Users can open our blotter with the leads still on, and its plates then stay live. They need a warning on the lid: three short lines with 3 mm letters, telling them to switch off first and giving the voltage limit.

The lid's top face is smooth acrylic, 290 mm square with 3 mm rounded edges. The warning goes behind the negative terminal, whose guard is 19 mm across and centred 70 mm right of and 71 mm behind the lid's centre. It must stay legible through daily rinsing with deionised water, splashes of buffer with 20% methanol, and gloved hands. Temperatures run from 4 to 40 °C. We build 300 units a year.

At this volume a self-adhesive label costs less than engraving and can be reprinted if the wording changes. Polyester film is chosen over paper or vinyl: it does not swell in water and stands dilute methanol. That saves the film but not the words: bare ink can wear off under wet gloves and methanol. The print is therefore sealed under a clear polyester overlaminate. The order gives 0.2 mm as the total thickness of film, overlaminate and adhesive.

The label is 0.2 mm thick, so there is little edge for a glove or cloth to catch. It is laser cut to 52 x 20 mm. Three lines of 3 mm letters take 9 mm of the height and leave 11 mm for spacing and margins.

The space between the terminal's guard and the start of the lid's rounded rear edge is about 61 mm deep, so the label lies wholly on the flat face, where the adhesive holds best. The corners have a 0.5 mm radius.

The model, in OpenSCAD:

```openscad
// Label. The origin is the middle of its adhesive face, which goes on the lid's top
// 71 mm right of and 109 mm behind the lid's centre.

$fn = 96;

LABEL_L = 52;
LABEL_W = 20;
LABEL_R = 0.5;
LABEL_T = 0.2;  // film, clear overlaminate and adhesive together

linear_extrude(LABEL_T)
    offset(r = LABEL_R)
        square([LABEL_L - 2 * LABEL_R, LABEL_W - 2 * LABEL_R], center = true);
```
